A sliding 30 mm tool shaft is turned through its spline nut, and this rotating part links that nut to a belt pulley, carrying 29 N m of torque and a tilting moment of 106 N m from the tool. Heights are from the robot arm's underside, on the shaft's axis: the nut's 68 mm flange faces up at −15 mm, with a 40 mm pilot 3 mm high and six M5 screws on a 57 mm circle; two 40 × 62 × 12 mm bearings start at −5 and 21 mm, with a 14 mm long spacer between their inner rings and a 3.5 mm one above them; the keyed pulley, 40 mm in bore, fills 38 to 72 mm between two 1.5 mm side discs. A locknut M40 × 1.5, 9 mm wide, closes the stack from above, and a carriage comes down to 114 mm; 200 are wanted a year.

Everything threads onto one 40 mm journal from above, so the part is a sleeve with a flange at its foot. The flange is 68 mm across and 8 mm thick, tapped right through for the nut's screws. A 46 mm shoulder above it backs the lower bearing's inner ring.

The bore is 31 mm, which clears the sliding shaft by 0.5 mm all round and leaves a 4.5 mm wall. The tilting moment bends this section at 106,000 × 20 / 80,300, about 26 MPa. The keyway cuts the wall to 2 mm, so I use a low 6 mm wide key, 28 mm long, and tempered 42CrMo4.

It is turned from bar. Only the bearings' length is ground, 0.012 mm over size for a light press. Above that the journal drops just below 40 mm, so spacer and pulley slide on. The thread runs from a relief groove to the top at 84 mm, and the locknut clamps the stack solid.

CAD program (FreeCAD, mm):

```python
"""Spline hub."""

import math
import FreeCAD as App
import Part
from FreeCAD import Vector

KEYS = {14: (5, 2.0), 19: (6, 2.5), 22: (8, 3.0), 40: (6, 1.5)}  # DIN 6885, in fitted P9 keyways: width, and height over the shaft; the thin-walled 40 hub takes a low, narrow key
FIT = 0.04
SHAFT_GRIP = 0.012
LEAD_IN = 0.5
SHEET = 1.5
HUB_BEARING = (40, 62, 12)
HUB_BEARING_Z = (-5, 21)
NUT_FLANGE_D, NUT_FLANGE_T, NUT_CIRCLE, NUT_PILOT, HUB_Z, HUB_TOP, HUB_BORE = 68, 8, 57, (40, 3), -15, 84, 31
ROLL_BELT_W = 32
ROLL_PULLEY_Z = 38
BELT_PLAY = 2
HUB_KEY_L = 28
ROLL_PULLEY_W = ROLL_BELT_W + BELT_PLAY
HOUSING_TOP = HUB_BEARING_Z[1] + HUB_BEARING[2]
HUB_NUT_Z = ROLL_PULLEY_Z + ROLL_PULLEY_W + SHEET


def polar(r, angle):
    return r * math.cos(math.radians(angle)), r * math.sin(math.radians(angle))


def ring(circle, count):
    return [polar(circle / 2, 360 * k / count) for k in range(count)]


def section(*points):
    """Half of a turned section, (radius, height)."""
    corners = [Vector(r, 0, z) for r, z in points]
    return Part.Face(Part.makePolygon(corners + corners[:1]))


def turn(*points):
    return section(*points).revolve(Vector(0, 0, 0), Vector(0, 0, 1), 360)


HUB_THREAD = 5
HUB_KEY_Z, HUB_KEY_DEPTH = ROLL_PULLEY_Z + ROLL_PULLEY_W / 2, 2.5


def hub_outside():
    r, seat, flange, top = HUB_BEARING[0] / 2, (HUB_BEARING[0] + SHAFT_GRIP) / 2, NUT_FLANGE_D / 2, HUB_Z + NUT_FLANGE_T
    return [(flange - LEAD_IN, HUB_Z), (flange, HUB_Z + LEAD_IN), (flange, top), (seat + 3, top), (seat + 3, HUB_BEARING_Z[0]), (seat, HUB_BEARING_Z[0]), (seat, HOUSING_TOP),
            (r - FIT / 2, HOUSING_TOP + 1), (r - FIT / 2, HUB_NUT_Z - 3.5), (r - 1.1, HUB_NUT_Z - 3.5), (r - 1.1, HUB_NUT_Z - 0.5), (r, HUB_NUT_Z - 0.5), (r, HUB_TOP - 1), (r - 1, HUB_TOP)]


def hub_inside():
    pilot, floor = NUT_PILOT[0] / 2, HUB_Z + NUT_PILOT[1] + 0.5
    return [(HUB_BORE / 2, HUB_TOP), (HUB_BORE / 2, floor), (pilot, floor), (pilot, HUB_Z + LEAD_IN), (pilot + LEAD_IN, HUB_Z)]


def hub_key_plan():
    x = HUB_BEARING[0] / 2 - HUB_KEY_DEPTH
    r = KEYS[HUB_BEARING[0]][0] / 2
    low, high = HUB_KEY_Z - HUB_KEY_L / 2 + r, HUB_KEY_Z + HUB_KEY_L / 2 - r
    return Part.Face(Part.Wire([
        Part.LineSegment(Vector(x, r, low), Vector(x, r, high)).toShape(),
        Part.Arc(Vector(x, r, high), Vector(x, 0, high + r), Vector(x, -r, high)).toShape(),
        Part.LineSegment(Vector(x, -r, high), Vector(x, -r, low)).toShape(),
        Part.Arc(Vector(x, -r, low), Vector(x, 0, low - r), Vector(x, r, low)).toShape(),
    ]))


hub = turn(*hub_outside(), *hub_inside())
hub = hub.cut(hub_key_plan().extrude(Vector(2 * HUB_KEY_DEPTH, 0, 0)))
for x, y in ring(NUT_CIRCLE, 6):
    hub = hub.cut(Part.makeCylinder(HUB_THREAD / 2, NUT_FLANGE_T + 1, Vector(x, y, HUB_Z - 0.5)))

result = hub
Part.show(result)
```
